A small motor-driven arm clears drops and dust from a robot's camera window, and this is the part that touches the glass. The arm is 3 mm thick and 7 mm wide; its underside runs 4 mm above the glass and its top 7 mm. The window is 48 mm across, with its centre 36 mm from the arm's pivot, and the lens behind it looks through the middle 40 mm. The arm's straight flank is free from 10 to 57 mm out. The sweep is 100° and back, with at most 0.3 N m at the pivot, at 5 to 40 °C. One hundred are needed a year, plus spares, since it wears.

A plain strip of 1 mm EPDM, laser cut from sheet, is cheap enough to throw away when worn. It is glued on edge to the arm's flank.

The strip is 7.4 mm high. With its upper edge flush with the arm's top, 4.4 mm hangs free in a gap of 4 mm. The lip therefore has to lean by about 25° and trails behind the arm, and it flips over when the sweep turns back. A strip of exactly 7 mm would only graze the glass and lose contact as soon as it wore.

It is 40 mm long and sits from 17 to 57 mm from the pivot. The lens looks through the glass from 16 to 56 mm out. The strip stands 4 mm beside the arm's centreline, so its inner end wipes from √(17² + 4²) = 17.5 mm out, and all but the innermost 1.5 mm of the lens's view is wiped. To wipe that too, the strip must become 42 mm long and sit from 15 to 57 mm, which the flank has room for; it then wipes from √(15² + 4²) = 15.5 mm out. The outer rim of the window stays unwiped, where the camera doesn't look.

The part in CadQuery (millimetres):

```python
"""Wiper blade, drawn lying flat about its middle, which sits 37 mm out from the pivot.

x runs along the arm, y away from the glass; the face at z = 1 is glued to the arm.
"""

import cadquery as cq

GASKET_T = 1
WIPER_HUB = (14, 6)
WIPER_GAP = 1
BLADE_PRESS = 0.4
BLADE_L = 40
BLADE_H = WIPER_HUB[1] + WIPER_GAP + BLADE_PRESS

blade = cq.Workplane("XY").box(BLADE_L, BLADE_H, GASKET_T, centered=(True, True, False))

result = blade
```
